- Stiffens the deck of a lifting vehicle crosswise. The deck plate, 6.35 mm thick, lies on top.
- Its ends meet two side beams, 60 mm high under the plate, inner faces 1090 mm apart.
- Worst load: the lift's supports push up with 5 kN at 340 mm on each side of the middle; the side beams hold the ends down.
- The outer two ribs also carry the seat of a bellows collar, which must lie flat with the side beams' undersides.
- Under the inner two ribs, the lift's arms come within 90 mm of the plate when it is down; they end short of the outer two.
- Four per deck, 120 a year. Dry hall.

Bending sets the section: 5 kN × 205 mm from support to side beam is 1.02 kN·m. A 60 × 60 × 4 tube has 14.9 cm³, so it sees 69 MPa even without help from the deck plate. A 40 × 40 × 4 tube would see 177 MPa, which is too much beside welds that are loaded at every lift.

The 60 mm height also makes the rib flush with the side beams, so the bellows seat is level all round without packing. It leaves 30 mm between the inner two ribs and the arms when the lift is down. A closed tube resists the twist from supports that sit beside the rib.

S235 is enough at this stress. The rib is sawn square to 1090 mm, to fit between the beams, and needs no holes.

The model, in build123d:

```python
"""Deck rib, along z about its middle; any of its four sides may go up."""

from build123d import *

WELL = (545, 462)  # half the gap between the side beams; the second size is not used here
DECK_TUBE = (60, 60, 4)


def tube_section(size):
    """Hollow section to EN 10219: width, height, wall."""
    with BuildSketch() as section:
        RectangleRounded(size[0], size[1], 1.5 * size[2])
        RectangleRounded(size[0] - 2 * size[2], size[1] - 2 * size[2], 0.5 * size[2], mode=Mode.SUBTRACT)
    return section.sketch


size = DECK_TUBE
length = 2 * WELL[0]

with BuildPart() as part:
    extrude(tube_section(size), amount=length / 2, both=True)

result = part.part
```
